The frame of an inspection drone has two flat plates 20 mm apart, and between them this piece must carry a pair of upright 3 mm strips whose inner faces are 92 mm apart. Taking the middle of the piece as datum, with x across and y rearward, it drops over four 5 mm posts at x ±33, y ±12; each strip has, at mid-height, 4.5 mm holes at y ±7, a 3 mm hole at y −15 and a 3 × 4 mm slot at y +15, which must set it upright. At worst a 47 N push along y acts on the pair 142 mm above the datum, and leads filling 45 × 10 mm must pass through along y; 60 are needed a year, for use outdoors.

The block has to hold both strips square and still let cables through. It is a 92 × 40 × 20 mm body in PA12, powder printed, which makes the 50 × 14 mm cable way without machining and leaves 3 mm above and below it. Four 5.3 mm holes with lead-ins slide over the posts.

Each end takes two M4 inserts and two 3 mm dowels. The push makes 47 N × 142 mm = 6.7 N m, half of it on each strip. Over dowels 30 mm apart that is about 110 N each, or 5 MPa on 7 mm of engaged length, which nylon carries. Printed holes aren't accurate enough to set the strips upright, so the dowel holes are reamed in line in a jig. They are printed at 2.5 mm and reamed to 3 mm: printed at 3 mm, the printer's error of 0.25 mm could make them 3.25 mm, too wide to ream, while from 2.5 mm it leaves the reamer at least 0.25 mm. All end holes stop 9 mm deep, 1.3 mm short of the post holes.

The model, in OpenSCAD:

```openscad
// Cross block. Drops over four posts between the plates, and carries a pair of upright strips.

$fn = 96;
eps = 0.01;

BOND = 0.3;  // play on diameter in a printed socket: more than the printer's 0.25
LEAD_IN = 0.5;
SPACER_D = 5;
DOWEL_D = 3;
REAMING = 0.5;  // left on diameter in a printed dowel hole, which is then reamed to DOWEL_D: twice the printer's 0.25
DOWEL_DEEP = 9;
ARM = 20;
SPINE = 46;
BLOCK_L = 40;
SIDES = [1, -1];
BLOCK_HOLES = [for (sx = SIDES, sy = SIDES) [sx * 33, sy * 12]];
BLOCK_SIDE_SCREWS = [-7, 7];
BLOCK_DOWELS = [-15, 15];  // the dowels set the strips upright

// A flat hole that goes down from the origin, with a lead-in at the mouth.
module blind(d, depth, lead = 0) {
    translate([0, 0, -depth])
        cylinder(d = d, h = depth + eps);
    if (lead > 0) {
        translate([0, 0, -lead])
            cylinder(r1 = d / 2, r2 = d / 2 + lead, h = lead);
        // carries the mouth past the face
        translate([0, 0, -eps / 10])
            cylinder(r = d / 2 + lead, h = eps);
    }
}

// Places children on both ends of the block, with z pointing outwards.
module ends(ys) {
    for (s = SIDES, y = ys)
        translate([s * SPINE, y, 0])
            rotate([0, s * 90, 0])
                children();
}

module under(points, z) {
    for (p = points)
        translate([p[0], p[1], z])
            rotate([180, 0, 0])
                children();
}

module body(chamfer = 1) {
    linear_extrude(ARM, center = true)
        hull() {
            square([2 * SPINE - 2 * chamfer, BLOCK_L], center = true);
            square([2 * SPINE, BLOCK_L - 2 * chamfer], center = true);
        }
}

// cable way
module cable_way(w = 50, h = ARM - 6, r = 4) {
    rotate([90, 0, 0])
        linear_extrude(BLOCK_L + 2, center = true)
            offset(r = r)
                square([w - 2 * r, h - 2 * r], center = true);
}

difference() {
    body();
    cable_way();
    under(BLOCK_HOLES, -ARM / 2) blind(SPACER_D + BOND, ARM + eps, LEAD_IN);
    ends(BLOCK_SIDE_SCREWS) blind(5, 9);
    ends(BLOCK_DOWELS) blind(DOWEL_D - REAMING, DOWEL_DEEP);
}
```
